- Job: carry a robot's battery and power board as one drawer that slides out rearward over a flat base plate.
- Datum: centreline, wheel axle (y = 0, rear positive), top of the base plate (z = 0).
- Battery: 120 × 190 × 78 mm, 3.3 kg, centred at y −48, with 8 mm of foam at each end.
- Front keeper on the plate: 7 mm shank at y −162, with 2.5 mm under its 13 mm head.
- Rear: two M5 screws from below at x ±14, y 186.
- Two hold-down straps at x ±46: an M4 screw in front at z 68, an M4 stud behind at y 66.
- Power board: 126 × 114 mm, centred at y 133, holes 116 × 104 apart, underside at z 10.
- Door panel: seat at y 202, M4 screws at x ±52, z 19.
- The way out is 148 mm wide at the door. On the plate, two M5 screw tips stand 1 mm proud at y 154, with 132 mm between them.
- Braking adds only 6 N; the tray is also carried by hand, loaded.
- 1,000 a year, indoors.

Everything here hangs on one flat floor with a few upright faces, so I cut and bend it from 2 mm DC01 steel, zinc plated. No tool has to be paid for. All bends go upward, which leaves the underside flat to slide on the plate.

The floor is 370 mm long. Its front tongue has a slot that narrows from 23 to 7.4 mm, so the drawer finds the 7 mm keeper blind; the 2 mm sheet slips under the head with 0.5 mm to spare.

Side lips 25 mm above the floor stand 2.5 mm off the battery. Two front tabs rise to z 77: they back the foam and take the strap screws at z 68. Two short tabs at the rear carry the door panel. Clinch nuts, studs and standoffs are pressed in, so no loose nut is needed below. At 129 mm over the lips the drawer passes the 148 mm opening, and its 128 mm floor passes between the screw tips with 2 mm on each side.

The model, in OpenSCAD:

```openscad
/*
Battery tray. Here z counts from the ground: the top of the base plate, the brief's z = 0, lies at z = 75.
*/

$fn = 96;
eps = 0.01;

SHEET = 2;      // the thicknesses of sheet: the tray is SHEET thick, the base plate CHASSIS_T
CHASSIS_T = 5;
CHASSIS_Z = 70; // the base plate's underside, above the ground
CHASSIS_TOP = CHASSIS_Z + CHASSIS_T;
BATTERY = [120, 190, 78];
BATTERY_Y = -48;
PAD_T = 8;
BAY_Y = [for (s = [-1, 1]) BATTERY_Y + s * (BATTERY[1] / 2 + PAD_T)];
TRAY_IN = BATTERY[0] / 2 + 2.5;
TRAY_LIP = 102;
TRAY_WALL = 152;
TRAY_BOLTS = [14, 186];
KEEPER_Y = -162;
KEEPER_D = 7;
TRAY_TONGUE = [28, -175]; // the tray's tongue slides under a shoulder screw
STRAP_X = 46;
STRAP_BOLT_Z = 143;
STRAP_STUD_Y = 66;
DOCK_TAB_Y = 202;
DOCK_BOLTS = [52, 94];
BOARD_EDGE = 5;
POWER_BOARD = [126, 114];
POWER_Y = 133;

// clinch holes for M3, M4 and M5
CLINCH_M3 = 4.2;
CLINCH_M4 = 5.4;
CLINCH_M5 = 6.4;

flat = TRAY_IN - SHEET;
tongue = TRAY_TONGUE[0];
tip = TRAY_TONGUE[1];
slot = KEEPER_D / 2 + 0.2;
shelf = POWER_BOARD[0] / 2 + 1;
end = DOCK_TAB_Y - 7;

// The corners of an outline that is alike left and right.
function mirrored(half) =
    concat(half, [for (i = [len(half) - 1:-1:0]) [-half[i][0], half[i][1]]]);

function pairs(p) = [for (s = [-1, 1]) [s * p[0], p[1]]];

function board_spots(size, y = 0) =
    [for (a = [-1, 1], b = [-1, 1])
        [a * (size[0] / 2 - BOARD_EDGE), y + b * (size[1] / 2 - BOARD_EDGE)]];

module both_sides() {
    children();
    mirror([1, 0, 0]) children();
}

module holes(spots, d) {
    for (p = spots) translate(p) circle(d = d);
}

// A rectangle from the origin with its corner there rounded.
module round_corner(r, w, h) {
    hull() {
        translate([r, r]) circle(r);
        polygon([[r, 0], [w, 0], [w, h], [0, h], [0, r]]);
    }
}

// A strip with a square bend of inside radius t: its foot runs along x, its wall rises along y.
module folded(foot, high, t, length) {
    linear_extrude(length)
        difference() {
            round_corner(2 * t, foot, high);
            translate([t, t]) round_corner(t, foot, high);
        }
}

// A hole along y through a wall whose low face is at y.
module wall_hole(x, y, z, d) {
    translate([x, y - eps, z])
        rotate([-90, 0, 0])
            cylinder(d = d, h = SHEET + 2 * eps);
}

module floor_plate() {
    translate([0, 0, CHASSIS_TOP])
        linear_extrude(SHEET)
            difference() {
                polygon(mirrored([
                    [tongue, tip], [tongue, BAY_Y[0] + 6], [flat, BAY_Y[0] + 6],
                    [flat, BAY_Y[1]], [shelf, STRAP_STUD_Y], [shelf, end]
                ]));
                // the flared slot finds the keeper
                polygon(mirrored([
                    [slot + 8, tip - eps], [slot + 8, tip],
                    [slot, tip + 8], [slot, KEEPER_Y + 1]
                ]));
                holes([[0, KEEPER_Y + 1]], 2 * slot);
                holes(pairs(TRAY_BOLTS), CLINCH_M5);
                holes(pairs([STRAP_X, STRAP_STUD_Y]), 4);
                holes(board_spots(POWER_BOARD, POWER_Y), CLINCH_M3);
            }
}

module side_lip() {
    translate([-TRAY_IN - SHEET, BAY_Y[1] - 12, CHASSIS_TOP])
        rotate([90, 0, 0])
            folded(10, TRAY_LIP - CHASSIS_TOP, SHEET, BAY_Y[1] - BAY_Y[0] - 24);
}

module strap_wall() {
    difference() {
        translate([2 * STRAP_X - flat, BAY_Y[0] - SHEET, CHASSIS_TOP])
            rotate([90, 0, 90])
                folded(8 + SHEET, TRAY_WALL - CHASSIS_TOP, SHEET, 2 * (flat - STRAP_X));
        wall_hole(STRAP_X, BAY_Y[0] - SHEET, STRAP_BOLT_Z, CLINCH_M4);
    }
}

// A tab that is bent up from the edge of a plate.
module dock_tab() {
    difference() {
        translate([flat, DOCK_TAB_Y, CHASSIS_TOP])
            rotate([90, 0, -90])
                folded(DOCK_TAB_Y - end + 2, DOCK_BOLTS[1] + 10 - CHASSIS_TOP, SHEET,
                       2 * (flat - DOCK_BOLTS[0]));
        wall_hole(DOCK_BOLTS[0], DOCK_TAB_Y - SHEET, DOCK_BOLTS[1], CLINCH_M4);
    }
}

union() {
    floor_plate();
    both_sides() {
        side_lip();
        strap_wall();
        dock_tab();
    }
}
```
